- This is the moving half of a hinge on an outdoor cabinet door. Two of them carry each door.
- Datum: the hinge axis. The pin's shank is 7.8 mm across and 100 mm long; 40 mm of it turn in the fixed half.
- The door's edge flange is a flat face 7.04 mm from the axis. The door's outer face lies 7.5 mm in front of the axis. The flange is flat from the end of its bend, 1.4 mm in front of the axis, to an edge 19.5 mm behind it.
- The cabinet wall's outer face lies 9 mm from the axis on the other side. Nothing may stand out past it, or past the door's face.
- The fixed half lies below this one at the lower hinge, above it at the upper.
- The door weighs about 33 kg, with its centre 538 mm from the axis. The middles of the two moving halves are 735 mm apart.
- Rain for decades, beside a footpath.
- Needed: 3,200 a year.

Weight first: 33 × 9.81 × 538 / 735 ≈ 240 N pulls sideways on the upper leaf. That is little for a curl 60 mm long. Welded along its rear edge, the leaf bends most there: 240 × 17.5 / (60 × 3.04² / 6) ≈ 45 MPa.

That weld alone is too weak. A 2 mm fillet has a throat of 1.4 mm, and the pull opens its root: 240 × 17.5 / (60 × 1.4² / 6) ≈ 214 MPa, before anyone leans on the open door. So the flat must also be welded to the flange along its upper and lower ends, from 8 mm behind the axis to the rear edge, clear of the fixed half. With throats of 2 mm, these two welds carry the pull even without the rear one: 240 × 12.75 / (2 × 2 × 9.5² / 6) + 240 / (2 × 2 × 9.5) ≈ 57 MPa.

So a strip curled three quarters round the pin is enough, with no separate knuckle to weld on. The bore is 8 mm for the 7.8 mm shank. The door's flange is 7.04 mm from the axis. Less the 4 mm bore radius, this leaves 3.04 mm, so sheet of that thickness lies flat on the flange without a joggle.

The flat reaches 17.5 mm behind the axis. It stops 2 mm short of the flange's edge, which leaves a ledge for the weld. The curl is 14.1 mm across and stays inside both the wall's and the door's faces.

Paint can't last where the leaf's end rubs on the fixed half, so it is stainless 304. It is laser-cut and curled, and powder coated outside.

The part in FreeCAD (millimetres):

```python
"""Door leaf."""

import math

import FreeCAD as App
import Part
from FreeCAD import Vector

T = 3.04  # the sheet's thickness; it is curled at the radius of the bore
DOOR_DEPTH = 27
LEAF_L = 60
HINGE_PIN_D = 8
HINGE_IN = 7.5

t = T
side = -1
length = DOOR_DEPTH - HINGE_IN - 2

r = HINGE_PIN_D / 2
z = -LEAF_L / 2


def curl(radius):
    """Three quarters of a circle, from the leaf round to the open end."""
    m = radius * math.sqrt(0.5)
    return Part.Arc(
        Vector(side * radius, 0, z),
        Vector(-side * m, -m, z),
        Vector(0, radius, z),
    ).toShape()


flat = Part.makePolygon([
    Vector(side * r, 0, z),
    Vector(side * r, length, z),
    Vector(side * (r + t), length, z),
    Vector(side * (r + t), 0, z),
])
end = Part.makeLine(Vector(0, r + t, z), Vector(0, r, z))
profile = Part.Wire(flat.Edges + [curl(r + t), end, curl(r)])
leaf = Part.Face(profile).extrude(Vector(0, 0, LEAF_L))

result = leaf
Part.show(result)
```
